Twelve motor coils have to be joined into three phases and a star point, in the narrow space behind the winding. One part has to do this. Angles are about the motor axis.

- 24 pins, 0.7 mm, at radius 21.1, at 7.5° each side of every multiple of 30°. They stand 2.1 mm above the seat and are soldered.
- Three lugs carry and clock it at 0°, 210° and 270°: 2 mm wide, rising through the seat from radius 21.4 outward.
- Phase leads, AWG 22, soldered at radius 19.3, at 112.5°, 142.5° and 172.5°.
- Two 0.9 mm sensor leads lean out past its inner edge at 67.5°, up to radius 15 and within a 2 mm width.
- A 25.3 mm bore must stay free; outside limit 46 mm.
- 7 A peak, 460 V, later buried in resin. 6,000 a year.

Copper tracks on FR4 replace a dozen hand-made splices, and the laminate stands soldering and potting. At 1.6 mm thick the board leaves 0.5 mm of each pin showing for the solder.

The ring is 44.8 mm outside and 26.4 mm inside. That uses nearly all the width for tracks, yet keeps the edge clear of the bore. Pin holes are 1 mm, so 24 pins enter together in spite of small position errors; 0.8 mm of board remains outside them.

The three lead holes are 1.1 mm. Each sits straight inward of the pin hole at its own angle, so a phase lead joins the start of its coil by the shortest way.

Three notches in the outer edge fit the lugs with 0.15 mm a side. Because the lugs are unevenly spaced, the board goes on in one position only. A fourth notch, 3.2 mm wide and reaching out to radius 15.2, lets the sensor leads by.

The model, in CadQuery:

```python
"""Connection board."""

from math import cos, radians, sin
import cadquery as cq

SLOTS = 12
SLOT_ANGLE = 360 / SLOTS
CAP_OD = 44.8
TERMINAL_R = 21.1
TERMINAL_ANGLE = SLOT_ANGLE / 4
LUG_ANGLES = (0, 210, 270)
LUG_W = 2
LUG_FROM_R = 21.4
BOARD_ID, BOARD_T, LUG_PLAY, COIL_PAD_HOLE, LEAD_PAD_HOLE = 26.4, 1.6, 0.15, 1, 1.1
FIRST_COIL_ANGLE, LEAD_PAD_R = 120, 19.3
LEAD_ANGLES = {phase: FIRST_COIL_ANGLE + k * SLOT_ANGLE - TERMINAL_ANGLE for k, phase in enumerate("UVW")}
SWITCH_ANGLE = 67.5
SWITCH_NOTCH_W = 3.2
SWITCH_NOTCH_R = 15.2


def polar(r, angle):
    return r * cos(radians(angle)), r * sin(radians(angle))


COIL_ANGLES = [FIRST_COIL_ANGLE + k * SLOT_ANGLE for k in range(SLOTS)]  # U, V, W, U, ...
TERMINALS = [polar(TERMINAL_R, a + side * TERMINAL_ANGLE) for a in COIL_ANGLES for side in (-1, 1)]  # start, finish, start, ...


def notch(r, angle, width):
    return (
        cq.Workplane("XY")
        .box(4, width, BOARD_T, centered=(True, True, False))
        .edges("|Z")
        .fillet(0.5)
        .translate((r, 0, 0))
        .rotate((0, 0, 0), (0, 0, 1), angle)
    )


def board_blank():
    """A ring with a notch inside for the thermal switch's leads, and one outside for each lug."""
    blank = cq.Workplane("XY").circle(CAP_OD / 2).circle(BOARD_ID / 2).extrude(BOARD_T)
    blank = blank.cut(notch(SWITCH_NOTCH_R - 2, SWITCH_ANGLE, SWITCH_NOTCH_W))
    for a in LUG_ANGLES:
        blank = blank.cut(notch(LUG_FROM_R - 0.4 + 2, a, LUG_W + 2 * LUG_PLAY))
    return blank


board = (
    board_blank()
    .faces(">Z")
    .workplane(origin=(0, 0, 0))
    .pushPoints(TERMINALS)
    .hole(COIL_PAD_HOLE)
    .faces(">Z")
    .workplane(origin=(0, 0, 0))
    .pushPoints([polar(LEAD_PAD_R, a) for a in LEAD_ANGLES.values()])
    .hole(LEAD_PAD_HOLE)
)

result = board
```
